Three toothed belts lie close behind one another at the rear of a robot's forearm and drive three shafts, one inside the other. This pulley drives the middle shaft. Places along the shaft are from the belt's middle, forward positive.

- Belt: HTD 5M, 9 mm wide, 1:1 to a 28-tooth pulley on the motor, whose only rim is on the rear side. The belt is hung on from behind.
- Shaft: 20 mm outside, 14 mm bore, ending at -6.5. A 3 x 3 x 12 key centred at +1 lies 1.8 mm deep in it and stands 1.2 mm out.
- The next pulleys' faces are at +7.5 and -8, and turn at other speeds.
- Torque 1.3 N·m at peak, up to 5,500 rpm, reversing.
- It must come off for service.
- Dry belt room, warm; 300 a year.

A 1:1 drive means 28 teeth here too, 43.42 mm over the tips. The belt pulls with only 1.3 / 0.0223 = 58 N, so strength is no issue. I choose 7075-T6 for low inertia at 5,500 rpm and for teeth that wear well. It is turned, the grooves are milled, and it is anodised; the bore is 20.02 mm after that.

There are 15.5 mm between the neighbours. The teeth take 11 mm, which gives the belt 1 mm on each side. One rim, 48 mm across and 1.5 mm thick, sits at the front. The motor's pulley guards the rear, and with a second rim here the belt could not be hung on from behind. In front 0.5 mm stays free.

No hub fits in that length, so the M5 set screw goes in through the teeth and ends below their roots. It stands 90° from the keyway. Under the key only 1.2 mm of the shaft's wall is left; there the screw finds the full 3 mm. The 20.02 mm bore slides off by hand.

The part in CadQuery (millimetres):

```python
"""The middle shaft's pulley. z runs rearward from where the rim meets the teeth; the belt's middle is at z = 5.5."""

import math
import cadquery as cq

LEAD = 0.5  # lead-in chamfer of seats and shaft ends
REAR_TEETH = 28
BELT_PITCH = 5
TEETH_W = 11
RIM_W = 1.5
SHAFT_D = 20
SLIP = 0.02  # a hub's play on its shaft
KEY = 3
SET_SCREW = 5


def polar(r, angle):
    return (r * math.cos(math.radians(angle)), r * math.sin(math.radians(angle)))


def pulley_d(teeth):
    """Over the teeth of an HTD 5M pulley."""
    return round(teeth * BELT_PITCH / math.pi - 1.14, 2)


REAR_D, REAR_RIM = pulley_d(REAR_TEETH), 48
# HTD 5M, with room for the anodising: radii of root and tip, and the lean of each flank
GROOVE_DEPTH, GROOVE_ROOT, GROOVE_FLARE, GROOVE_TIP = 2.2, 1.6, 7, 0.45
SMALL_KEYWAY = 1.4


def groove_flank(teeth):
    """One flank of the belt groove on +x: where the tip's radius leaves the outside, its middle, both ends of the straight, and the root."""
    r = pulley_d(teeth) / 2
    along = cq.Vector(*polar(1, GROOVE_FLARE))
    normal = cq.Vector(*polar(1, GROOVE_FLARE + 90))
    low = cq.Vector(r - GROOVE_DEPTH + GROOVE_ROOT, 0) + normal * GROOVE_ROOT
    foot = low + normal * GROOVE_TIP
    straight = math.sqrt(foot.dot(along) ** 2 + (r - GROOVE_TIP) ** 2 - foot.Length ** 2) - foot.dot(along)
    centre = foot + along * straight
    round_off = centre + (centre.normalized() - normal).normalized() * GROOVE_TIP
    points = [centre.normalized() * r, round_off, low + along * straight, low, cq.Vector(r - GROOVE_DEPTH, 0)]
    return [(p.x, p.y) for p in points]


def toothed(teeth, width):
    """The toothed body, with a belt groove half a pitch from +x."""
    tip, round_off, high, low, root = groove_flank(teeth)
    r, pitch = pulley_d(teeth) / 2, 360 / teeth

    def place(point, angle, side=1):
        x, y = point
        return polar(math.hypot(x, y), side * math.degrees(math.atan2(y, x)) + angle)

    outline = cq.Workplane("XY").moveTo(*place(tip, pitch / 2, -1))
    for k in range(teeth):
        angle = pitch * (k + 0.5)
        outline = (
            outline
            .threePointArc(place(round_off, angle, -1), place(high, angle, -1))
            .lineTo(*place(low, angle, -1))
            .threePointArc(place(root, angle), place(low, angle))
            .lineTo(*place(high, angle))
            .threePointArc(place(round_off, angle), place(tip, angle))
            .threePointArc(polar(r, angle + pitch / 2), place(tip, angle + pitch, -1))
        )
    return outline.close().extrude(width)


rim = cq.Workplane("XY").circle(REAR_RIM / 2).extrude(-RIM_W)

bore_r = (SHAFT_D + SLIP) / 2
bore = (
    cq.Workplane("XZ")
    .polyline([
        (0, -RIM_W),
        (bore_r + LEAD, -RIM_W),
        (bore_r, -RIM_W + LEAD),
        (bore_r, TEETH_W - LEAD),
        (bore_r + LEAD, TEETH_W),
        (0, TEETH_W),
    ])
    .close()
    .revolve(360, (0, 0, 0), (0, 1, 0))
)

# A tapped hole for a set screw that bears on the full wall of a hollow shaft, from +y.
set_screw = (
    cq.Workplane("XZ", origin=(0, 0, TEETH_W / 2))
    .circle(SET_SCREW / 2)
    .extrude(-(REAR_D / 2 + 1))
)

# A broached keyway toward +x, to that distance from the axis.
keyway = (
    cq.Workplane("XY", origin=(0, 0, -RIM_W))
    .box(SHAFT_D / 2 + SMALL_KEYWAY, KEY, RIM_W + TEETH_W, centered=(False, True, False))
)

result = toothed(REAR_TEETH, TEETH_W).union(rim).cut(bore).cut(set_screw).cut(keyway)
```
